A spray head flings liquid off a spinning disc under a sealed motor. This part brings the liquid to the disc and shields the motor from it. 40,000 a year.

Datum: the motor's lower end face, heights downward.
- Motor: 50 mm across; its shaft, 8 mm, passes through. The part may be glued to it, up to 12 mm above the face.
- Disc: 76 mm across, its top at 27 mm. Its hub is 15 mm across and rises to 19 mm. Ribs 1.8 mm high start 16 mm from the axis.
- Liquid comes from the side through an M10 fitting with a 7.5 mm stud, at 6 mm down.
- Flow: 12.5 L/min at low pressure, spread evenly round the hub, inside the ribs.
- The disc turns at up to 15,000 rpm and must not touch.
- Farm chemicals, hosing.

Fed at one point, the disc would throw a lopsided fan. So the part is a cup whose floor, with the motor's end as its lid, forms a ring chamber 12 mm high. Liquid fills the ring and leaves through twelve jets, 12.5 mm from the axis, between the hub and the ribs. They narrow to 2.5 mm, so the flow leaves at 208 cm³/s / 59 mm² = 3.5 m/s, which takes about 6 kPa plus losses.

A sleeve round the shaft closes the chamber's inside and clears the shaft by about 1 mm. Below, a cone spreads to 86 mm and ends 0.8 mm above the disc's ribs, so the spray leaves freely under its rim and doesn't climb to the motor.

It is moulded in glass-filled nylon with walls of 2.2 to 3.4 mm. The jets draw with the mould. Only the side inlet needs a slide; its 16 mm boss is tapped M10 afterwards.

The part in build123d (millimetres):

```python
"""Shroud."""

import math
from collections import namedtuple
from functools import cache
from build123d import *

DRAFT = 1.5
TAP_DRILL = {3: 2.5, 4: 3.3, 5: 4.2, 6: 5.0, 8: 6.8, 10: 8.5}
PITCH = {3: 0.5, 4: 0.7, 5: 0.8, 6: 1.0, 8: 1.25, 10: 1.5}
ADD = Mode.ADD
CUT = Mode.SUBTRACT
UP = (0, 0, 1)
DOWN = (0, 0, -1)
RIGHT = (1, 0, 0)
LEFT = (-1, 0, 0)
Bore = namedtuple("Bore", "at along d depth tap thread ream", defaults=(0, 0, False))  # a hole that is drilled, tapped or reamed


def sin(a):
    return math.sin(math.radians(a))


def cos(a):
    return math.cos(math.radians(a))


def tan(a):
    return math.tan(math.radians(a))


def ring_of(r, n, start=0):
    return [(r * cos(start + 360 * k / n), r * sin(start + 360 * k / n)) for k in range(n)]


def tapped(at, along, m, thread, through=False):
    """A tapped hole, drilled three pitches deeper than its thread unless it goes through."""
    return Bore(at, along, TAP_DRILL[m], thread + (0 if through else 3 * PITCH[m]), m, thread)


RING_Z = (-19, -31)
MOTOR_END = -43
CONE_Z = -55
DISC_Z = -70
SHROUD_D = 86
FEED_AT, JETS, JET_D, JET_R = (-33, -49), 12, 2.6, 12.5  # a ring chamber under the motor feeds the disc round its hub


def outline(points):
    """A face from corners (u, v), or (u, v, radius) where the corner is rounded."""
    if sum(a[0] * b[1] - a[1] * b[0] for a, b in zip(points, [*points[1:], points[0]])) < 0:
        points = points[::-1]
    edges, ends = [], []
    for before, here, after in zip([points[-1], *points[:-1]], points, [*points[1:], points[0]]):
        p, r = Vector(*here[:2]), here[2] if len(here) > 2 else 0
        a, b = (Vector(*before[:2]) - p).normalized(), (Vector(*after[:2]) - p).normalized()
        half = a.get_angle(b) / 2
        ends.append((p + a * (r / tan(half)), p + b * (r / tan(half))))
        edges.append(r and Edge.make_three_point_arc(ends[-1][0], p + (a + b).normalized() * (r / sin(half) - r), ends[-1][1]))
    lines = [Edge.make_line(a[1], b[0]) for a, b in zip(ends, [*ends[1:], ends[0]]) if (a[1] - b[0]).length > 1e-6]
    face = Face(Wire([e for e in edges if e] + lines))
    return face if face.normal_at().Z > 0 else -face


def oblong(u0, u1, v0, v1, r=0):
    return outline([(u0, v0, r), (u1, v0, r), (u1, v1, r), (u0, v1, r)])


def lathe(profile, mode=ADD, at=(0, 0, 0), along=UP):
    """Revolves a profile of (radius, height) corners about an axis."""
    plane = Plane(at, x_dir=DOWN if Vector(along).Z == 0 else None, z_dir=along)
    return revolve(plane * (Plane.XZ * outline(profile)), Axis(at, along), mode=mode, clean=False)


def cone(at, along, d, length, draft=0):
    """A round boss or pin that narrows by the draft, for add()."""
    plane = Plane(at, z_dir=along)
    return Solid.make_cone(d / 2, d / 2 - length * tan(draft), length, plane) if draft else Solid.make_cylinder(d / 2, length, plane)


def swept(rows, on=Plane.YZ):
    """A loft through rounded rectangles: (place along the plane's normal, u0, u1, v0, v1, corner radius)."""
    return Solid.make_loft([(on * Pos(0, 0, w) * oblong(*row)).outer_wire() for w, *row in rows], ruled=True)


def drill(bores):
    """Cuts holes; threads are plain at the major diameter, and a blind hole ends in the drill's point."""
    tools = []
    for b in bores:
        r, major = b.d / 2, (b.tap or b.d) / 2
        step = [(major, b.thread), (r, b.thread)] if 0 < b.thread < b.depth else []
        profile = [(0, -0.5), (major, -0.5), *step, (r if step else major, b.depth), (0, b.depth + 0.6 * r)]
        tools.append(Solid.revolve(Plane(b.at, z_dir=b.along) * (Plane.XZ * outline(profile)), 360, Axis(b.at, b.along)))
    add(tools, mode=CUT)


def cored(bores):
    """Short tapered leads, cast where holes are drilled later."""
    add([cone(b.at, b.along, b.d - 0.6, min(b.depth, 2.4 * b.d), 2) for b in bores], mode=CUT)


def jets(grow=0):
    return [cone((x, y, CONE_Z), DOWN, JET_D + grow, 2.6, 1) for x, y in ring_of(JET_R, JETS, 15)]


@cache
def make_shroud(raw=False):
    """Cup and cone under the motor, whose end closes the ring chamber; the chamber's floor has jets round the disc's hub.
    z runs up, and the motor's lower end face is at z = -43."""
    top, rim, under, (x, z) = RING_Z[1], DISC_Z + 2.6, CONE_Z - 2.6, FEED_AT
    with BuildPart() as part:
        lathe([(25.3, top), (27.5, top), (27.9, CONE_Z), (SHROUD_D / 2 - 0.1, rim + 2.4), (SHROUD_D / 2, rim), (SHROUD_D / 2 - 2.6, rim), (26.6, under), (5.3, under),
               (5.1, MOTOR_END), (7.3, MOTOR_END), (7.5, CONE_Z), (24.8, CONE_Z), (25.05, MOTOR_END)])
        add([Rot(0, 0, a) * swept([(CONE_Z - 3, 27.2, 31.4, -1, 1, 0), (CONE_Z + 2.5, 27.2, 29.4, -0.8, 0.8, 0)], Plane.XY) for a in range(-150, 151, 10)])
        add(cone((-26, 0, z), LEFT, 16, -26 - x, DRAFT))
        add(jets(), mode=CUT)
        cored(shroud_holes()) if raw else drill(shroud_holes())
    return part.part


def shroud_holes():
    return [tapped((FEED_AT[0], 0, FEED_AT[1]), RIGHT, 10, 9, True)]


result = make_shroud()
```
